- Carries a robot's wrist, with three concentric drive shafts running through it.
- Datum: the elbow housing's front face, with distances forward along the shafts. The housing has a Ø180 bore, twelve M12 threads on Ø222 and a 190 x 3 O-ring.
- Wrist reducer: flange seat at 687 mm, Ø244, with twelve M10 screws on Ø222. Its Ø200 body reaches 20 mm back from that seat. Its chamber needs two M10 grease ports, one to fill it and one to vent it.
- A 6 mm mastering pin sets the wrist's zero. It goes through the reducer's flange into a reamed hole in that seat, 12 mm deep and 111 mm from the axis, level with it on the left, looking forward.
- Two spare M8 threads on top, 88 mm above the axis, at 243 and 442 mm.
- Rear shaft support: a 60 x 85 x 13 bearing from −10 to 3 mm.
- Greased gears lie at both ends, and the space between must stay dry. Ø60 seal tracks lie at 4 to 12 mm and 639 to 647 mm. The largest shaft between them is Ø46.
- Peak bending: 12,250 N m at 295 mm behind the datum, falling evenly to zero 1,525 mm in front. Peak torsion: 2,690 N m.
- Water spray; 300 a year.

The shape is a tube with a flange and an inner wall at each end. One ductile iron sand casting makes it in a piece, on a core that passes through both walls. Each end is then machined with the casting standing in a fixture.

The tube is about Ø143 outside with a 10 mm wall where it leaves the rear flare, 178 mm from the datum. Bending there is 12,250 × 1,347 / 1,820 = 9,070 N m, and the section modulus is 131,000 mm³. That gives 69 MPa, against a yield of 320. It tapers to Ø138 as the moment falls, then flares to Ø244 for the reducer.

The rear flange is Ø248 and 20 mm thick, with a spigot in the housing's bore. The rear wall holds the bearing and a 60 x 80 seal; the front wall holds a second seal. Grease therefore stays at the ends. A plugged drain lies just behind the front wall.

The heavy flanges need feeding or chills when cast.

The part in build123d (millimetres):

```python
"""Forearm. z runs forward along the shafts, and the elbow housing's front face is at z = 295. x points down when the forearm is level."""

import math
from collections import namedtuple
from functools import cache
from build123d import *

Holes = namedtuple("Holes", "plane points d depth tapped sink through reamed", defaults=(False, None, False, False))
Bore = namedtuple("Bore", "plane steps fits opens", defaults=((), 0))  # opens: the diameter of the room under the last step
Cuts = namedtuple("Cuts", "faces bores holes grooves pockets", defaults=((), ()))  # grooves: a face and its O-ring; pockets: a face, an oblong and its depth
Turned = namedtuple("Turned", "start outside inside", defaults=((),))
Reducer = namedtuple("Reducer", "case flange case_holes carrier carrier_holes pilot hollow input")


def polar(radius, degrees):
    return radius * math.cos(math.radians(degrees)), radius * math.sin(math.radians(degrees))


def ring(circle, count, first=0):
    return [polar(circle / 2, first + 360 * k / count) for k in range(count)]


def grid(x, y):
    return [(x, y), (-x, y), (-x, -y), (x, -y)]


def top(z, x=0, y=0, turn=0):
    return Plane((x, y, z), (*polar(1, turn), 0), (0, 0, 1))


def under(z, x=0, y=0):
    return Plane((x, y, z), (1, 0, 0), (0, 0, -1))


def far(y, x=0, z=0):
    return Plane((x, y, z), (1, 0, 0), (0, 1, 0))


def front(x, y=0, z=0, turn=0):
    return Plane((x, y, z), (0, *polar(1, turn)), (1, 0, 0))


def back(x, y=0, z=0):
    return Plane((x, y, z), (0, -1, 0), (-1, 0, 0))


def tapped(plane, points, d, depth, through=False):
    return Holes(plane, points, d, depth, True, None, through)


def drilled(plane, points, screw, depth, sunk=0):
    """Clearance holes for that screw, counterbored if sunk."""
    return Holes(plane, points, CLEARANCE[screw], depth, False, (COUNTERBORE[screw], sunk) if sunk else None, True)


def pin_seat(plane, at, depth, through=False):
    """A reamed hole for the mastering pin."""
    return Holes(plane, [at], MASTER_PIN, depth, through=through, reamed=True)


PITCH = {3: 0.5, 4: 0.7, 5: 0.8, 6: 1, 8: 1.25, 10: 1.5, 12: 1.75, 16: 2, 20: 2.5, 24: 3}
CLEARANCE = {3: 3.4, 4: 4.5, 5: 5.5, 6: 6.6, 8: 9, 10: 11, 12: 13.5, 16: 17.5, 20: 22}
COUNTERBORE = {5: 10, 6: 11, 8: 14.5, 10: 17.5, 12: 20, 16: 26}
THIN_FIT = 0.004
SPOT_FACE = 2  # under each screw head that would bear on cast skin
SPIGOT_ROOM = 0.08
GROOVE_W, GROOVE_DEPTH = 4, 2.3  # squeezes a 3 mm cord by 23%
LEAD_IN = 0.8
TAP_RUN_OUT = 3  # pitches of drilled hole under a blind thread
CENTRE = [(0, 0)]
ELBOW_OFFSET = 235
MASTER_PIN = 6
MASTER_DEPTH = 12
ROLL_PIN = (111, 0)
ROLL_REDUCER = Reducer((200, 3, 100), (244, 58, 80), drilled(under(58), ring(222, 12, 15), 10, 22), (170, 104), tapped(under(0), ring(146, 12, 15), 10, 20), (80, 6, 68),
                       [(42, 7), (36, 60.9), (65, 71.1), (61, 104)], Turned(61, [(64, 71), (60, 137)], [(36, 94), (42, 102), (45, 137)]))
FOREARM_X = 295
FOREARM_END, FOREARM_FLANGE, FOREARM_BULKHEAD = 982, 315, 311
FOREARM = [(33, 285), (90 - SPIGOT_ROOM, 285), (90 - SPIGOT_ROOM, FOREARM_X), (124, FOREARM_X), (124, FOREARM_FLANGE, 3), (98, FOREARM_FLANGE, 3), (72, 430, 400), (69, 852, 40), (121, 938, 40), (122, FOREARM_END),
           (97, FOREARM_END), (97, 944, 6), (33, 944), (33, 926), (98, 926, 4), (59, 856, 40), (62, 430, 400), (86, FOREARM_BULKHEAD, 8), (33, FOREARM_BULKHEAD)]
FOREARM_BOSSES, FOREARM_BOSS_D, FOREARM_BOSS_H = (538, 737), 24, 88
FOREARM_DRAIN = Plane((0, -99, 896), (1, 0, 0), (0, *polar(1, 211)))  # of the dry tube, behind the front seal
FOREARM_SEAT = front(FOREARM_X, 0, ELBOW_OFFSET)
FOREARM_SCREWS = tapped(FOREARM_SEAT, ring(222, 12, 15), 12, 20)
ROLL_CASE_SCREWS = tapped(top(FOREARM_END), ROLL_REDUCER.case_holes.points, 10, 21)
ROLL_PLUGS = [tapped(seat, CENTRE, 10, 25, True) for seat in (far(121.5, 0, 953), front(121.5, 0, 953))]
FOREARM_PLUGS = [tapped(FOREARM_DRAIN, CENTRE, 10, 18, True), *ROLL_PLUGS]
FOREARM_MOUTH = Bore(under(FOREARM[0][1]), [(85 - THIN_FIT, 13), (80, 22), (72, FOREARM_BULKHEAD - FOREARM[0][1])], (85 - THIN_FIT, 80), 72)  # bearing, seal, shoulder
FOREARM_HOLES = drilled(top(FOREARM_FLANGE), FOREARM_SCREWS.points, 12, FOREARM_FLANGE - FOREARM_X, SPOT_FACE)
FOREARM_CUTS = Cuts([under(FOREARM_X), top(FOREARM_END)], [Bore(top(FOREARM_END), [(200 + SPIGOT_ROOM, 22)], (200 + SPIGOT_ROOM,), 194), Bore(top(944), [(80, 10)], (80,), 66), FOREARM_MOUTH],
                    [FOREARM_HOLES, ROLL_CASE_SCREWS, *FOREARM_PLUGS, pin_seat(top(FOREARM_END, turn=90), ROLL_PIN, MASTER_DEPTH),
                     tapped(back(-FOREARM_BOSS_H), [(0, z) for z in FOREARM_BOSSES], 8, 12)])


def outline(corners):
    """A face through corners (x, y), or (x, y, radius) where the corner is rounded."""
    points, ends = [Vector(*corner[:2]) for corner in corners], []
    with BuildSketch(mode=Mode.PRIVATE) as sketch:
        with BuildLine():
            for k, (corner, point) in enumerate(zip(corners, points)):
                if len(corner) == 2:
                    ends.append((point, point))
                    continue
                a, b = ((points[i % len(points)] - point).normalized() for i in (k - 1, k + 1))
                half = math.radians(a.get_angle(b)) / 2
                reach, crown = corner[2] / math.tan(half), corner[2] / math.sin(half) - corner[2]
                ends.append((point + a * reach, point + b * reach))
                ThreePointArc(ends[-1][0], point + (a + b).normalized() * crown, ends[-1][1])
            for (_, start), (end, _) in zip(ends, ends[1:] + ends[:1]):
                Line(start, end)
        make_face()
    return sketch.face()


def oblong(width, height, radius):
    return outline([(x, y, radius) for x, y in grid(width / 2, height / 2)])


def disc(d):
    return Face(Wire.make_circle(d / 2))


def slab(plane, face, depth, edge=0, foot=0, draft=0):
    """The face, laid in the plane and extruded against its normal. edge rounds the rim in the plane, foot the other; draft widens it as it goes."""
    with BuildPart(mode=Mode.PRIVATE) as part:
        extrude(face, depth, dir=(0, 0, -1))
        if draft:
            walls = [f for f in part.faces() if abs(f.normal_at().Z) < 0.5]
            add(part.solid().draft(walls, Plane.XY, draft), mode=Mode.REPLACE)
        if edge:
            fillet(part.faces().sort_by(Axis.Z)[-1].edges(), edge)
        if foot:
            fillet(part.faces().sort_by(Axis.Z)[0].edges(), foot)
    return plane.location * part.part


def spun(profile, plane=Plane.XY):
    """A profile of (radius, z) revolved about the plane's normal."""
    with BuildPart(mode=Mode.PRIVATE) as part:
        revolve(Plane.XZ * outline(profile), Axis.Z)
    return plane.location * part.part


def stepped(start, steps):
    points = []
    for d, end in steps:
        points += [(d / 2, start), (d / 2, end)]
        start = end
    return points


def drill(*patterns):
    """Cuts holes into the piece being built. A thread has its tap drill's run-out under it."""
    for holes in patterns:
        steps = [holes.sink] if holes.sink else []
        steps.append((holes.d, holes.depth + holes.through * (2 * PITCH[holes.d] if holes.tapped else 1)))
        if holes.tapped:
            steps.append((holes.d - PITCH[holes.d], holes.depth + (TAP_RUN_OUT + holes.through) * PITCH[holes.d]))
        tool = spun([(0, 0), *((r, -z) for r, z in stepped(0, steps)), (0, -steps[-1][1])])
        add([holes.plane.location * Pos(*point) * tool for point in holes.points], mode=Mode.SUBTRACT)


def machine(cuts):
    """Cuts the bores, with a lead-in on each that fits, the O-ring grooves, the pockets and the holes."""
    for bore in cuts.bores:
        profile, start = [(0, 0)], 0
        for d, end in bore.steps:
            profile += [(d / 2 + LEAD_IN, -start), (d / 2, -start - LEAD_IN)] if d in bore.fits else [(d / 2, -start)]
            profile.append((d / 2, -end))
            start = end
        add(spun([*profile, (0, -start)], bore.plane), mode=Mode.SUBTRACT)
    for plane, (bore, cord) in cuts.grooves:
        add(slab(plane, (disc(bore + cord + GROOVE_W) - disc(bore + cord - GROOVE_W)).face(), GROOVE_DEPTH), mode=Mode.SUBTRACT)
    for plane, size, depth in cuts.pockets:
        add(slab(plane, oblong(*size), depth), mode=Mode.SUBTRACT)
    drill(*cuts.holes)


@cache
def forearm_casting():
    with BuildPart() as forearm:
        revolve(Plane.XZ * outline(FOREARM), Axis.Z)
        add([slab(back(-FOREARM_BOSS_H, 0, z), disc(FOREARM_BOSS_D), 23, edge=3, draft=6) for z in FOREARM_BOSSES])
        add(slab(FOREARM_DRAIN, disc(20), 8, draft=10))
    return forearm.part


with BuildPart() as forearm:
    add(forearm_casting())
    machine(FOREARM_CUTS)

result = forearm.part
```
